A pond boat's thruster hangs under its electronics case on this leg. x counts outward from the case's centreline, depths down from its floor.

Top: the floor is flat there, with four M6 threads at x = 80 and 113 mm, 19 mm fore and aft of the leg's middle. A power socket with a 22 mm flange sits among them at x = 104 mm. Its plug is 25 mm thick and hangs 63 mm down; it is pulled downward by hand.

Bottom: the thruster's flat mounting pad lies 118 mm down at x = 160 mm. It has four M5 threads, 22 mm apart across the boat and 28 mm lengthwise, screwed from above. The thruster's axis is 80 mm below the pad.

The thruster pushes 100 N lengthwise, either way. A float begins at x = 246 mm. The leg stands about half or more under water, fresh or brackish. Two per boat, 100 a year.

The plug hangs straight below the socket, so the leg has to step around it. A Z does that in one piece: a flange under the floor, a web outboard of the plug at x = 128 to 134 mm, and a foot over the pad. The web clears the plug by 11.5 mm.

I use 6 mm 5052-H32, which resists brackish water, laser-cut and bent to a 9 mm inside radius. The strip is 56 mm wide and stands lengthwise, edge-on to the thrust. The top flange between web and screws is the weakest place, because the thrust twists it: 100 N x 195 mm gives 3 x 19,500 / (56 x 6²) = 29 MPa, far below the sheet's strength.

A 23 mm hole lets the socket's flange through to the case. Its edge is only 3.5 mm from the upper bend, and screw holes lie as close to both bends, which would pull them oval, so the socket's hole and the screw holes are all drilled after bending. The outer corners are rounded to 18 mm, which leaves less for weed to catch on, and the leg is powder coated.

The part in CadQuery (millimetres):

```python
"""Leg."""

import cadquery as cq

PLATE = 6
PLATE_BEND = 9
CLEAR = {3: 3.4, 4: 4.5, 5: 5.5, 6: 6.6, 8: 9}
PANEL_FLANGE = 22
MODULE_FOOT_X = 134
LEG_W = 56
LEG_L = 118
LEG_IN = 70
LEG_OUT = 190
LEG_BOLT_X = (80, 113)
LEG_BOLT_Y = 19
POWER_SOCKET_X = 104
THRUSTER_X = 160
PAD_HOLES = (22, 28)
SIDES = (-1, 1)

leg_holes = [(x, s * LEG_BOLT_Y) for x in LEG_BOLT_X for s in SIDES]
pad_holes = [(THRUSTER_X + s * PAD_HOLES[0] / 2, t * PAD_HOLES[1] / 2) for s in SIDES for t in SIDES]

x = MODULE_FOOT_X - PLATE
outer_bend = PLATE_BEND + PLATE

part = (
    cq.Workplane("XZ")
    .moveTo(LEG_IN, -PLATE)
    .lineTo(x - PLATE_BEND, -PLATE)
    .tangentArcPoint((PLATE_BEND, -PLATE_BEND))
    .lineTo(x, -LEG_L + outer_bend)
    .tangentArcPoint((outer_bend, -outer_bend))
    .lineTo(LEG_OUT, -LEG_L)
    .lineTo(LEG_OUT, -LEG_L + PLATE)
    .lineTo(x + outer_bend, -LEG_L + PLATE)
    .tangentArcPoint((-PLATE_BEND, PLATE_BEND))
    .lineTo(MODULE_FOOT_X, -outer_bend)
    .tangentArcPoint((-outer_bend, outer_bend))
    .lineTo(LEG_IN, 0)
    .close()
    .extrude(LEG_W / 2, both=True)
)
part = part.edges("|Z and >X").fillet(18)
part = part.edges("|Z and <X").fillet(6)

result = (
    part.copyWorkplane(cq.Workplane("XY"))
    .pushPoints([(POWER_SOCKET_X, 0)])
    .hole(PANEL_FLANGE + 1)
    .pushPoints(leg_holes)
    .hole(CLEAR[6])
    .pushPoints(pad_holes)
    .hole(CLEAR[5])
)
```
